A drone's satellite antenna and compass stand on a slim mast, away from the motor leads. This part joins the mast's rod to a clamp on one arm. Heights are from the clamp's flat top.

- The rod is a carbon tube, 7.9 mm outside and 6 mm inside. Its lower end is at 27 mm, and it is bonded in.
- An M4 countersunk screw comes up through the clamp on the mast's axis and stands about 7 mm out of its top.
- A 2 mm dowel, 4.3 mm off the axis, stands 3.5 mm out of the clamp. It must keep the compass from turning.
- A hand may knock the antenna with 20 N, 136 mm up.
- Rain, spray and vibration; nothing magnetic near the compass.
- 2,000 a year.

It is a round post with holes in its ends, and 2,000 a year does not pay for a tool, so I turn it from 6061-T6 bar and anodise it black. Aluminium also leaves the compass undisturbed.

The post is 13 mm across and 52 mm high. A knock of 20 N at 136 mm gives 2.7 N m at the base. Tipping over an edge about 6 mm from the axis, that pulls some 450 N on the M4 screw, which it holds easily. Its thread is 9 mm deep.

The dowel's hole is 2.1 mm across and 3.8 mm deep, so the post seats on its face and not on the pin. At 4.3 mm off the axis it has a little over 1 mm of metal both towards the thread and towards the outside, so the post could hardly be slimmer.

The rod's socket is 8 mm across and 25 mm deep, with room for epoxy. Over the last 8 mm the outside tapers to 10.6 mm.

The model, in CadQuery:

```python
"""Mast foot. It stands on the clamp's top at z = 0; the heights in the constants are from the arm's axis, MAST_PAD lower."""

import cadquery as cq

FIT = 0.1
MAST_PAD = 23
MAST_PEG_X, MAST_PEG_D, MAST_PEG_L, MAST_PEG_Z = 4.3, 2, 6, 20.5  # a dowel keeps the mast, and so the compass, from turning
MAST_FOOT_D = 13
MAST_FOOT_TOP = 75
MAST_ROD_D = 8
MAST_ROD_Z = (50, 139)


def bore(x, d, depth):
    return cq.Workplane("XY").center(x, 0).circle(d / 2).extrude(depth)


r, high, deep = MAST_FOOT_D / 2, MAST_FOOT_TOP - MAST_PAD, MAST_ROD_Z[0] - MAST_PAD
foot = (
    cq.Workplane("XZ")
    .polyline([(0, 0), (r - 0.4, 0), (r, 0.4), (r, high - 8), (r - 1.2, high), (MAST_ROD_D / 2, high), (MAST_ROD_D / 2, deep), (0, deep)])
    .close()
    .revolve(360, (0, 0), (0, 1))
    .cut(bore(0, 4, 9))
    .cut(bore(0, 3.3, 12))
    .cut(bore(MAST_PEG_X, MAST_PEG_D + FIT, MAST_PEG_Z + MAST_PEG_L - MAST_PAD + 0.3))
)

result = foot
```
